Job: join the fingertip of a robot gripper to the linkage that swings and tilts it. Datum: the pivot in the finger's outer channel; +x outward, +y toward the tip, z along the pins.

- Channel pivot at (0, 0) and inner-link pivot at (−11, 6), both turning on 3.99 mm pins. Channel walls and links lie outside z = ±8.85.
- Tilt actuator: rod eye 5.7 mm thick and 6.6 mm across, on a 3 mm dowel at (11, −3).
- Fingertip: bears on the knuckle at x = −5, between y = 11 and 18. It has two M2.5 threads at y = 14, z = ±4.6, and its screws come from the outside.
- A sensor lead of 1.4 mm must cross the inner side at y = 6 without standing out past x = −16.
- Load: 50 N outward on the fingertip at y = 44. This puts up to 150 N on the inner-link pivot and 90 N on the actuator's dowel.
- 400 a year, indoors.

Three parallel pivots and a screw face must keep their places to one another, so the knuckle is milled from 6061-T6 in one profile 17.4 mm thick. That leaves 0.15 mm beside the links and the channel. The two running holes are 4.03 mm; the dowel's hole is 2.97 mm, a press fit.

A 6 mm slot makes the outer end a fork round the actuator's eye, so the dowel is held on both sides. At the top a 4 mm lip carries the fingertip, with countersunk screws. At the screws the 50 N load bends the lip with 1,500 N mm. Even if I take the full head width out of the section, that is 91 MPa, a third of the alloy's yield.

The lead crosses in a groove 3.2 mm wide whose floor is at x = −13.9. About 0.9 mm of metal remains between the groove and the pin's hole.

The model, in CadQuery:

```python
"""Finger knuckle."""

import math
import cadquery as cq

CLEAR = {2: 2.4, 2.5: 2.9, 3: 3.4, 4: 4.5, 5: 5.5}
SUNK_HEAD = 2.24  # ISO 10642 head, in thread diameters
CHANNEL_END = (55, 152)
LINK_END = (44, 158)
EAR = (66, 149)
PIN_RUN = 4.03
SMALL_PIN = 3
KNUCKLE_HALF = 8.7
KNUCKLE_FORK = (5.5, 6)
LEAD_GROOVE = (41.1, 3.2)  # the tactile lead's way over the knuckle: its floor and width
TIP_TOP = 170
TIP_BACK = 54
TIP_LIP = 50
TIP_SCREW_AT = 166
TIP_SCREW = (2.5, 10)


def belt(circles, plane="XY"):
    """A sketch drawn taut round (x, y, radius) circles, listed anticlockwise; a negative radius is a hollow."""
    touches = []
    for (x0, y0, r0), (x1, y1, r1) in zip(circles, [*circles[1:], circles[0]]):
        turn = math.atan2(y1 - y0, x1 - x0) - math.acos((r0 - r1) / math.hypot(x1 - x0, y1 - y0))
        touches.append([(x + r * math.cos(turn), y + r * math.sin(turn)) for x, y, r in ((x0, y0, r0), (x1, y1, r1))])
    sketch = cq.Workplane(plane).moveTo(*touches[0][0])
    for (_, end), (onward, _) in zip(touches, [*touches[1:], touches[0]]):
        sketch = sketch.lineTo(*end)
        if math.dist(end, onward) > 1e-6:
            sketch = sketch.tangentArcPoint(onward, relative=False)
    return sketch.close()


def sunk(thread, depth):
    """The cutter of a countersunk clearance hole; it enters the work at the origin, along -x."""
    d = CLEAR[thread]
    sink = round(SUNK_HEAD * thread + 0.02, 2)
    side = [(1.5, 0), (1.5, sink / 2 + 1.5), ((d - sink) / 2, d / 2), (-depth, d / 2), (-depth, 0)]
    return cq.Workplane("XY").polyline(side).close().revolve(360, (0, 0, 0), (1, 0, 0))


def less(point, origin):
    return (point[0] - origin[0], point[1] - origin[1], *point[2:])


outline = [(*EAR, 3.8), (TIP_BACK + 3.3, TIP_SCREW_AT - 2.5, -3.3), (TIP_BACK - 0.4, TIP_TOP - 0.4, 0.4), (TIP_LIP + 1.8, TIP_TOP - 1.8, 1.8),
           (TIP_LIP - 1.7, LINK_END[1] + 6.2, -1.7), (*LINK_END, 4.5), (*CHANNEL_END, 4.5)]
knuckle = belt([less(circle, CHANNEL_END) for circle in outline]).extrude(KNUCKLE_HALF, both=True)

# fork for the actuator's rod
fork = cq.Workplane("XY").box(20, 40, KNUCKLE_FORK[1], centered=(False, True, True)).translate((KNUCKLE_FORK[0], 0, 0))
groove = (
    cq.Workplane("XY")
    .box(5, 20, LEAD_GROOVE[1])
    .translate(less((LEAD_GROOVE[0] - 2.5, LINK_END[1], 0), CHANNEL_END))
)
knuckle = knuckle.cut(fork).cut(groove)

knuckle = (
    knuckle
    .faces(">Z").workplane(origin=(0, 0, 0))
    .pushPoints([(0, 0), less(LINK_END, CHANNEL_END)])
    .hole(PIN_RUN)
    .faces(">Z").workplane(origin=(0, 0, 0))
    .pushPoints([less(EAR, CHANNEL_END)])
    .hole(SMALL_PIN - 0.03)
)

tip_screw = sunk(TIP_SCREW[0], TIP_BACK - TIP_LIP)
for z in (-4.6, 4.6):
    knuckle = knuckle.cut(tip_screw.translate(less((TIP_BACK, TIP_SCREW_AT, z), CHANNEL_END)))

result = knuckle
```
